A 15 W lamp for an underwater vehicle needs a dry housing that stands 3 MPa and passes the heat to the water; four per vehicle make 160 a year. From the front rim, it holds a reflector 14.8 mm across and 7 mm deep, a soft ring squeezed to 1.4 mm and an LED module 14.8 mm across and 5 mm deep on 0.1 mm of adhesive, under a flat window with four M2 screws at 13 mm radius and a 1.5 mm O-ring at 9.5 mm. A cable gland with 8 mm of M8 thread enters at the tail, and a clamp grips a 31 mm diameter from 10 to 32 mm behind the rim; the length may reach 50 mm.

Heat decides the material. In 6061 the LED's base sits on solid metal that runs straight to the wet surface. About 2,400 mm² stay free outside the clamp, so at 500 W/m²K the body runs some 12 K above the water.

It is turned from bar, 31 mm across and 43 mm long, then hard anodised against the sea.

The bore is 15 mm wide and 13.5 mm deep, the sum of what lies in it. The soft ring takes up tolerances, so the window seats on the rim and not on the reflector.

The seal groove is 1.15 mm deep and squeezes the cord by 0.35 mm. It leaves 1 mm of metal to the bore and 1.5 mm to the screws. A 6.8 mm passage leads to the M8 thread. Two shallow ring grooves lie clear of the clamp.

CAD program (FreeCAD, mm):

```python
"""Lamp body."""

import math
import FreeCAD as App
import Part
from FreeCAD import Vector

LOCK_ANGLES = (45, 135, 225, 315)
GLUE_GAP = 0.1
LAMP_D = 31
LAMP_L = 43
LAMP_BORE = 15
LAMP_SEAL_R = 9.5
LAMP_BOLT_R = 13
LED_H = 5
REFLECTOR_H = 7
REFLECTOR_ROOM = 1.4
LAMP_DEPTH = GLUE_GAP + LED_H + REFLECTOR_ROOM + REFLECTOR_H
LAMP_SEAMS, LAMP_SEAM = (8, 34), (1.1, 0.6)  # ring grooves behind the bezel and before the tail
PITCH = {2: 0.4, 2.5: 0.45, 3: 0.5, 4: 0.7, 5: 0.8, 8: 1.25, 10: 1.5}


def polar(radius, angles):
    return [Vector(radius * math.cos(math.radians(a)), radius * math.sin(math.radians(a)), 0) for a in angles]


def bore(d, depth):
    """A flat-bottomed hole below its place."""
    return Part.makeCylinder(d / 2, depth, Vector(0, 0, -depth))


def tapped(d, depth):
    """A blind tapped hole below its place, with the tap drill's run-out."""
    return bore(d, depth).fuse(bore(d - PITCH[d], depth + 2 * PITCH[d])).removeSplitter()


LAMP_SCREWS = polar(LAMP_BOLT_R, LOCK_ANGLES)
LAMP_GROOVE, LAMP_TAP, LAMP_PASSAGE = (2, 1.15), 6.5, 6.8
GLAND_TAP = 9
LAMP_PROFILE = [(LAMP_BORE / 2, 0), (LAMP_D / 2 - 0.3, 0), (LAMP_D / 2, -0.3), (LAMP_D / 2, 2 - LAMP_L), (LAMP_D / 2 - 2, -LAMP_L),
                (LAMP_PASSAGE / 2, -LAMP_L), (LAMP_PASSAGE / 2, -LAMP_DEPTH), (LAMP_BORE / 2, -LAMP_DEPTH)]


def tube(outside, inside, low, high):
    base = Vector(0, 0, low)
    return Part.makeCylinder(outside / 2, high - low, base).cut(Part.makeCylinder(inside / 2, high - low, base))


points = [Vector(r, 0, z) for r, z in LAMP_PROFILE]
profile = Part.Face(Part.makePolygon(points + points[:1]))
body = profile.revolve(Vector(0, 0, 0), Vector(0, 0, 1), 360)

body = body.cut(tube(2 * LAMP_SEAL_R + LAMP_GROOVE[0], 2 * LAMP_SEAL_R - LAMP_GROOVE[0], -LAMP_GROOVE[1], 0))
for z in LAMP_SEAMS:
    body = body.cut(tube(LAMP_D + 1, LAMP_D - 2 * LAMP_SEAM[1], -z - LAMP_SEAM[0], -z))
for place in LAMP_SCREWS:
    body = body.cut(tapped(2, LAMP_TAP).translated(place))
body = body.cut(Part.makeCylinder(8 / 2, GLAND_TAP, Vector(0, 0, -LAMP_L)))  # M8

result = body.removeSplitter()
Part.show(result)
```
